On an adjustable gripper frame, a crossbar swings about a pivot at the end of each arm and is locked by hand. The arm is a stainless square tube, 35 mm wide with 2 mm wall and 3 mm outer corner radius, and needs a lug for the locking screw. Positions are (along, up) from the pivot, which lies on the arm's centre line.

- The M8 locking screw stands at (-26, -29), outside the tube, whose lower side is at -17.5.
- It passes through an arc slot in the crossbar's plate. That plate lies flat on the arm's front face and must lie flat on the lug too.
- A locking lever with a 16 mm hub tightens against the lug's back.
- The crossbar tries to turn with 400 N at the screw.
- The frame is unpainted and gets oily.
- One per arm, 120 a year.

The lug is clamped between lever and plate, so it mostly needs a flat face and a sound root. I cut it by laser from 6 mm stainless 304: it welds to the stainless arm and needs no paint, which would creep under the clamp and loosen it.

It is set flush with the arm's front face. The crossbar's plate then bears on both, and tightening the screw squeezes the lug instead of bending it. The front 3 mm of the foot stands over the tube's rounded corner: the front weld fills that groove and is ground flush, or its bead would hold the plate off. At the back, the fillet's leg is 3 mm at most, for the lever's hub comes within 3.5 mm of the tube.

The eye has an 11 mm radius round a 9 mm hole, so the lever's 16 mm hub is fully supported. From there the sides spread to a 32 mm foot on the tube. The 400 N acts only 11.5 mm from the foot: 4.6 N·m over 1024 mm³ is about 4.5 MPa. The wide foot spreads this into the thin tube wall.

CAD program (CadQuery, mm):

```python
"""Clamp ear."""

import math
import cadquery as cq

CLEAR = {4: 4.5, 5: 5.5, 6: 6.6, 8: 9, 10: 11, 12: 13.5, 16: 18}
INNER = 35
DIAL_SLOT = 39
DIAL_CLAMP = 48


def polar(r, degrees):
    return r * math.cos(math.radians(degrees)), r * math.sin(math.radians(degrees))


CLAMP_AT = polar(DIAL_SLOT, 180 + DIAL_CLAMP)
EAR_T = 6


def make_clamp_ear():
    x, y = CLAMP_AT
    half_width, r = 16, 11
    top = -INNER / 2

    # where the straight flanks touch the round end
    rise = top - y
    touch = math.atan2(rise, half_width) - math.acos(r / math.hypot(half_width, rise))
    dx, dy = polar(r, math.degrees(touch))

    return (
        cq.Workplane("XY")
        .moveTo(x + half_width, top)
        .lineTo(x - half_width, top)
        .lineTo(x - dx, y + dy)
        .threePointArc((x, y - r), (x + dx, y + dy))
        .close()
        .moveTo(x, y)
        .circle(CLEAR[8] / 2)
        .extrude(EAR_T)
    )


result = make_clamp_ear()
```
